Two upright plates a year, one for each side of a 90 kg delivery robot, join a drive gearbox to the frame; one shape should serve both sides. Measured from the axle's centre, the gearbox has a 50 mm round spigot there and four M8 bolts at 42 ahead and 47.3 below, 76 ahead and 19.6 above, 21 behind and 75.6 above, and 62 behind and 12.7 above. It must come out downward in one piece. A 45 mm square cross tube ends against the plate 125 behind and 10.5 below, a deck lies 119 above from 8 ahead to 153 behind, and a front plate takes two M8 bolts 156 and 184 ahead, 53 below. A bump puts 900 N on the tyre, 70 mm outside the plate's inner face. Stay 50 mm off the floor, which is 125 below; from 165 ahead, the plate passes through a cover's slot 10 mm wide, with its top 35 above the axle.

The plate has to hold a gearbox that drops out in one piece, so its axle opening can't be a closed hole. I make it a slot 52 mm wide, open below and round at the top, which clears the spigot by 1 mm a side. The four bolts carry the wheel, and 93 mm of plate remains above the slot.

Everything lies in one plane, so it is laser-cut from 5 mm S235, which also welds readily to tube and deck. The bump bends it by 900 N × 70 mm = 63 N m. Level with the 60 mm lightening hole and the upper bolt, 152 mm of width is left: 63,000 / (152 × 5² / 6) = 99 MPa, well under 235.

The top edge is straight where the deck is welded on. The rear covers the cross tube's end with a margin for the weld. In front an arm 44 mm high runs out to the two M8 bolts, low enough for the cover's slot. Its lower edge is 59 mm above the floor.

The part in CadQuery (millimetres):

```python
"""Side plate. The origin lies on the floor under the axle, whose centre is at (0, 125); x runs to the robot's rear, y up."""

import math
import cadquery as cq

CLEAR = {2.5: 2.9, 3: 3.4, 4: 4.5, 5: 5.5, 6: 6.6, 8: 9}
TYRE_D = 250
AXLE_Z = TYRE_D / 2
SKIN = 3
DECK_Z = 250
FOOT_BOLTS = ((-184, 72), (-156, 72))
PLATE_T = 5
DECK_T = 3
PLATE_TOP = DECK_Z - SKIN - DECK_T
SIDE_PLATE = [(-197, 59, 10), (-26, 59, 4), (-26, AXLE_Z + 26, 25.9), (26, AXLE_Z + 26, 25.9), (26, 82, 6), (151, 82, 6), (151, PLATE_TOP), (-10, PLATE_TOP), (-90, 185, 30), (-148, 103, 10), (-197, 103, 14)]
GEAR_LEAN = 30
EARS = [(-20, -60), (55, -56), (55, 56), (-20, 60)]


def outline(points, thickness):
    """A polygon; a third number rounds that corner."""
    body = cq.Workplane("XY").polyline([p[:2] for p in points]).close().extrude(thickness)
    for x, y, *radius in points:
        if radius:
            corner = cq.selectors.NearestToPointSelector((x, y, thickness / 2))
            body = body.edges("|Z").edges(corner).fillet(radius[0])
    return body


def ear_places():
    """The gearbox bolts on a side plate, (x, y)."""
    c, s = math.cos(math.radians(GEAR_LEAN)), math.sin(math.radians(GEAR_LEAN))
    return [(-u * s + v * c, AXLE_Z + u * c + v * s) for u, v in EARS]


plate = (
    outline(SIDE_PLATE, PLATE_T)
    .faces(">Z")
    .workplane(origin=(0, 0, 0))
    .pushPoints([*ear_places(), *FOOT_BOLTS])
    .hole(CLEAR[8])
    .pushPoints([(95, 195)])  # lightening hole
    .hole(60)
)

result = plate
```
